The moving front of a round floor robot must slide back 4 mm, and yaw so that each side trips its own switch. With x forward, y left and z up from the floor under the centre, it is guided by four 6 mm posts at radius 118.5, at ±14 and ±62 degrees from the nose, in a gap from z 18.7 to 21.3; two springs (bore 5.2, fitted length 18) push forward from x 95 at y ±58, z 27, and the switch levers wait at x 111.4, y ±52, z 27. Behind it stands a wall of radius 125.5, open at y ±47.5 to ±64; in front it carries a rubber buffer strip from z 16 to 27, which meets a wall first, and a sensor window from z 27.7 to 58.3, and on top a cover from z 61. A wall hit of 90 N must end on the two front posts; the rear shell's edge is at x -2.3; 100,000 a year.

Guides, stops, spring seats and strikers all have to keep their places to each other, so they are moulded in one with the wall, in ABS. The wall's inner radius of 130.3 leaves 0.8 mm behind it at full travel. It is 3 mm thick at the foot, where hits arrive, and about 2 mm at the top.

Four tabs, 2 mm thick, run in the 2.6 mm gap. The front slots allow 4 mm of travel and 1.6 mm to each side; the rear ones allow 5.2 mm and only 0.3 mm. So the frame yaws about its rear guides, and a straight hit ends on the front posts. There each 6 mm post, of ABS too, meets the slot's flat end along a line 2 mm long: with a modulus of 2300 MPa, 45 N press it with some 56 MPa at the peak. ABS of 40 MPa begins to yield under such a line at about 67 MPa, so it holds.

Tongues 4.2 by 2 mm enter the springs' bores. The window lies in a shallow rebate with a land all round, which a slide in the mould draws forward. A stepped lip on top locates the cover.

The part in CadQuery (millimetres):

```python
"""Bumper frame."""

import math
import cadquery as cq

WALL = 2
DRAFT = 1
RIB_DRAFT = 0.6
GROOVE_FRONT = 4
BUMPER_R, BUMPER_IN_R, STROKE = 133.3, 130.3, 4
BUMPER_Z = 19
SEAM_Z = 61
WINDOW_Z0, WINDOW_Z1, WINDOW_X0, WINDOW_X1 = 27.7, 58.3, 10.6, 17.4
WINDOW_R = 133.9
WINDOW_T = 1.5
WINDOW_LAP = 3
TAB_W, POST_D = 14, 6
TAB_SLOTS = ((STROKE, 1.6), (STROKE + 1.2, 0.3))  # travel and side play at the front and rear posts: the bumper can yaw
STRIKER_AT = (111.4, 52)
BUMP_SPRING_X, BUMP_SPRING_Y, BUMP_SPRING_Z = 95, 58, 27
BUMP_SPRING = dict(wire=0.4, outer=6, coils=8, fitted=18, free=22)
SENSOR_R = 118.5
SENSOR_ANGLES = (14, 38, 62)
POST_ANGLES = (SENSOR_ANGLES[0], SENSOR_ANGLES[2])  # of the front and rear guide posts, to each side of the nose


def polar(r, angle):
    return r * math.cos(math.radians(angle)), r * math.sin(math.radians(angle))


def block(x0, x1, y0, y1, z0, z1, r=0, draft=DRAFT):
    outline = cq.Sketch().rect(x1 - x0, y1 - y0)
    if r:
        outline = outline.vertices().fillet(r).reset()
    return (
        cq.Workplane("XY", origin=((x0 + x1) / 2, (y0 + y1) / 2, z0))
        .placeSketch(outline)
        .extrude(z1 - z0, taper=draft)
    )


def turned(profile):
    """A profile of (radius, height) revolved about an upright axis."""
    return cq.Workplane("XZ").polyline(profile).close().revolve(360, (0, 0, 0), (0, 1, 0))


def across(points, y):
    """A side view, drawn as (x, z), extruded from -y to y."""
    return cq.Workplane("XZ").polyline(points).close().extrude(y, both=True)


def both(solid):
    """Features of the left side, and their twins on the right."""
    return solid.mirror("XZ", union=True)


def leaning(r, z0, z, draft=RIB_DRAFT):
    """The radius at z of a drafted wall that has the radius r at z0."""
    return r - (z - z0) * math.tan(math.radians(draft))


def bumper_face(z):
    return leaning(BUMPER_R, BUMPER_Z, z)


def inner(z):
    return leaning(BUMPER_IN_R, BUMPER_Z, z, -RIB_DRAFT)


def window_form(play, lap=0, depth=WINDOW_T):
    """The window's outline with edges that open outward; with play it is the rebate, with a lap the opening."""
    z0, z1, lean = WINDOW_Z0 - play + lap, WINDOW_Z1 + play - lap, 0.05
    r0, r1 = (leaning(WINDOW_R, WINDOW_Z0, z) for z in (z0, z1))
    band = turned([(r0, z0), (r1, z1), (r1 - depth, z1 - depth * lean), (r0 - depth, z0 + depth * lean)])
    x0, x1 = WINDOW_X0 - play + 3 * lap, WINDOW_X1 - play + 3 * lap
    side = across([(x0, z0 - 0.1), (150, z0 - 0.1), (150, z1 + 0.1), (x1, z1 + 0.1)], 140)
    return band.intersect(side.edges("|Y").fillet(2.5))


lip, tab_top = inner(SEAM_Z) + 0.95, BUMPER_Z + WALL
frame = (
    turned([(BUMPER_IN_R, BUMPER_Z), (BUMPER_R, BUMPER_Z), (bumper_face(SEAM_Z), SEAM_Z - 0.3), (bumper_face(SEAM_Z) - 0.3, SEAM_Z),
            (lip, SEAM_Z), (lip - 0.03, SEAM_Z + 1.5), (inner(SEAM_Z + 1.5), SEAM_Z + 1.5)])
    .intersect(across([(GROOVE_FRONT, BUMPER_Z), (140, BUMPER_Z), (140, 70), (GROOVE_FRONT + 0.55, 70)], 140))
    .cut(window_form(0.1))
    .cut(window_form(0.1, WINDOW_LAP, 5))
)
inside = cq.Workplane("XY", origin=(0, 0, BUMPER_Z)).circle(BUMPER_IN_R + 1).extrude(SEAM_Z - BUMPER_Z)

# slotted tabs that guide and stop it
for (x, y), (travel, play) in zip((polar(SENSOR_R, a) for a in POST_ANGLES), TAB_SLOTS):
    r = POST_D / 2
    tab = block(x - r - 2.5, 140, y - TAB_W / 2, y + TAB_W / 2, BUMPER_Z, tab_top, 4).intersect(inside)
    slot = block(x - r, x + r + travel, y - r - play, y + r + play, BUMPER_Z, tab_top, 2, 0)
    frame = frame.union(both(tab)).cut(both(slot))

# strikers for the switches, and tongues that carry the springs
z0, z1, end = BUMP_SPRING_Z - 1, BUMP_SPRING_Z + 1, BUMP_SPRING_X + BUMP_SPRING["fitted"]
x, y = STRIKER_AT
striker = block(x, 140, y - 2.4, y + 2.4, z0, z1, 0.5, 0).intersect(inside)
shoulder = block(end, 140, BUMP_SPRING_Y - 4, BUMP_SPRING_Y + 4, z0, z1, draft=0).intersect(inside)
tongue = block(end - 11, end + 2, BUMP_SPRING_Y - 2.1, BUMP_SPRING_Y + 2.1, z0, z1, 1.5, 0)
frame = frame.union(both(striker)).union(both(shoulder)).union(both(tongue))

result = frame
```
